- What it does: closes the underside of a soldering head, stops the falling slide and steadies the sheet cover.
- Datum: the head's centre; x right, y back; heights from the body's lower face.
- Body: M5 threads at x = ±38, y = 68; its face reaches back to y = 80.
- Cover: inner faces at x = ±58.5 and y = -58.5, front corners bevelled 8 mm. Its lower edge is 11 mm below the body's face. It has holes for M3 screws at y = -30, 5 mm below that face.
- A 15 mm shaft passes through at x = -20, y = -20; it turns and slides. It has a 19 mm shoulder, which comes down with the slide, 1 mm below the slide's lower face.
- Slide: comes down to 3 mm above the body's face at x = 0, y = 31. A rubber pad, 20 mm across and 6 high, must catch it 1 mm later.
- Load: 745 N on the pad if the motor drives on, the slide's weight included.
- 300 a year.

Only 11 mm of height is free, and the 6 mm pad may stand just 2 mm proud. So the foot is a 10 mm plate with a recess 4 mm deep for the pad. The recess is 24 mm across, which gives the 20 mm pad room to bulge.

It is milled from aluminium 6061 and follows the cover's inside, 117 mm wide with the same bevels, with 0.8 mm free at the front. Its edges keep the thin cover in shape, and an M3 thread in each side edge holds it.

The pad's load acts 37 mm in front of the M5 screws. That bends the plate with 745 x 37 = 28 N m. Leaving out the full width of both counterbores, the stress there is 17 MPa. The screws, 12 mm from the back edge, share 745 x 49 / 12 = 3,000 N.

The shaft has a 21 mm hole, 3 mm clear all round. Its shoulder is still 1 mm above the plate when the slide meets the pad. If the pad gives more than that, the shoulder dips into the hole, with 1 mm clear all round.

The model, in build123d:

```python
"""Z foot."""

import math
from build123d import *

SHEET_T = 1.5
BLOCK_H = 16
END_BOLT_W = -16
X_SEAT_Y = 116
X_SADDLE_TOP = 36
Z_SEAT_Y = 52
HEAD_BACK = X_SEAT_Y - X_SADDLE_TOP
HOOD_W = 120
HOOD_FRONT = -60
HOOD_BEVEL = 8
BODY_W = HOOD_W - 2 * SHEET_T
BODY_LOW = 524
Z_GAUGE = 76
FOOT_T = 10
BODY_BOLT_Y = Z_SEAT_Y - END_BOLT_W
SLIDE_BACK = Z_SEAT_Y - BLOCK_H
SLIDE_T = 10
Z_BUFFER = (0, SLIDE_BACK - SLIDE_T / 2)
BUMP_RECESS = (24, 4)
HOOD_FOOT_SCREW = (-30, BODY_LOW - FOOT_T / 2)
SHAFT_X = -20
SHAFT_Y = -20
PITCH = {3: 0.5, 4: 0.7, 5: 0.8, 6: 1, 8: 1.25}
CORE = {3: 2.5, 4: 3.3, 5: 4.2, 6: 5, 8: 6.8}
CLEAR = {3: 3.4, 4: 4.5, 5: 5.5, 6: 6.6, 8: 9}
SINK = {3: (6.5, 3.3), 4: (8, 4.3), 5: (9.5, 5.3), 6: (11, 7)}  # counterbores for ISO 4762
UP = (0, 0, 1)
DOWN = (0, 0, -1)
CUT = Mode.SUBTRACT
HANGING = (Align.CENTER, Align.CENTER, Align.MAX)


def rounded(corners, closed=True):
    """Start, middle and end of the arc at each corner (point, radius); a sharp corner gives its point three times."""
    arcs = []
    for k, (p, r) in enumerate(corners):
        if not r or not closed and k in (0, len(corners) - 1):
            arcs.append((p, p, p))
            continue
        a, b = (corners[k - 1][0] - p).normalized(), (corners[(k + 1) % len(corners)][0] - p).normalized()
        half = math.radians(a.get_angle(b)) / 2
        arcs.append((p + a * (r / math.tan(half)), p + (a + b).normalized() * (r / math.sin(half) - r), p + b * (r / math.tan(half))))
    return arcs


def outline(points):
    """The face inside corners (x, y) or (x, y, radius)."""
    if sum(a[0] * b[1] - b[0] * a[1] for a, b in zip(points, points[1:] + points[:1])) < 0:
        points = points[::-1]
    arcs, edges = rounded([(Vector(p[:2]), p[2] if len(p) > 2 else 0) for p in points]), []
    for (start, middle, end), following in zip(arcs, arcs[1:] + arcs[:1]):
        if (end - start).length > 1e-6:
            edges.append(Edge.make_three_point_arc(start, middle, end))
        if (following[0] - end).length > 1e-6:
            edges.append(Edge.make_line(end, following[0]))
    return Face(Wire(edges))


def both_sides(half):
    """A symmetric outline from its right half."""
    return half + [(-p[0], *p[1:]) for p in reversed(half)]


def facing(point, way):
    return Location(Plane(origin=point, z_dir=way))


def prism(plane, points, depth, mode=Mode.ADD):
    with BuildSketch(plane) as section:
        add(outline(points))
    extrude(section.sketch, amount=depth, dir=plane.z_dir, mode=mode)


def drill(points, way, d, depth):
    """Holes from points on a face that looks that way."""
    with Locations(*[facing(p, way) for p in points]):
        Cylinder(d / 2, depth, align=HANGING, mode=CUT)


def tap(points, way, m, depth, through=False):
    drill(points, way, m, depth)
    if not through:
        drill(points, way, CORE[m], depth + 3 * PITCH[m])


def counterbore(points, way, m, depth, sink=None):
    drill(points, way, CLEAR[m], depth)
    drill(points, way, SINK[m][0], sink or SINK[m][1])


def hood_plan(width, front, back):
    """The head's bevelled outline, seen from above."""
    return both_sides([(width / 2 - HOOD_BEVEL, front), (width / 2, front + HOOD_BEVEL), (width / 2, back)])


with BuildPart() as foot:
    prism(Plane.XY.offset(-FOOT_T), hood_plan(BODY_W, HOOD_FRONT + SHEET_T + 0.8, HEAD_BACK), FOOT_T)
    drill([(SHAFT_X, SHAFT_Y)], UP, 21, FOOT_T)
    drill([Z_BUFFER], UP, *BUMP_RECESS)
    counterbore([(s * Z_GAUGE / 2, BODY_BOLT_Y, -FOOT_T) for s in (-1, 1)], DOWN, 5, FOOT_T)
    for s in (-1, 1):
        tap([(s * BODY_W / 2, HOOD_FOOT_SCREW[0], -FOOT_T / 2)], (s, 0, 0), 3, 8)

result = foot.part
```
